A roller conveyor stands on two frames, each with a pair of legs made of 50 x 50 x 3 mm steel tube. The legs' inner faces are 484 mm apart, and this crosspiece joins them. One is needed near the top of each frame, centred 574 mm above the floor, and another lower in the rear frame, at 255 mm. Someone may lean on the conveyor's side with 300 N, which must not rack the frame. The hall is dry, and 300 crosspieces are needed a year.

Without diagonals, the frame stays square only if its corners are stiff. The crosspiece therefore has the same section as the legs, S235 tube of 50 x 50 x 3 mm. Its walls line up with the leg's, and it can be welded all round.

Suppose each leg carries half of the 300 N. At the lower crosspiece the bending from the leg below it (150 N x 0.255 m) and above it (150 N x 0.16 m) adds up to 62 N m. The tube's 7,980 mm³, with its rounded corners, takes that at about 8 MPa. A smaller tube would be strong enough, but this one comes from the same stock as the legs and needs no fitting.

The ends are sawn square to 484 mm, with no holes, so one piece serves all three places. It is powder-coated with the frame after welding.

CAD program (CadQuery, mm):

```python
"""Leg tie."""

import cadquery as cq

CONVEYOR_WIDTH = 584
LEG = 50
LEG_WALL = 3
LEG_X = (CONVEYOR_WIDTH - LEG) / 2


def make_box_tube(width, height, wall, length):
    """A length of hollow section along z, from z = 0."""
    outer = cq.Workplane("XY").rect(width, height).extrude(length).edges("|Z").fillet(1.5 * wall)
    inner = (
        cq.Workplane("XY")
        .rect(width - 2 * wall, height - 2 * wall)
        .extrude(length)
        .edges("|Z")
        .fillet(0.5 * wall)
    )
    return outer.cut(inner)


result = make_box_tube(LEG, LEG, LEG_WALL, 2 * LEG_X - LEG)
```
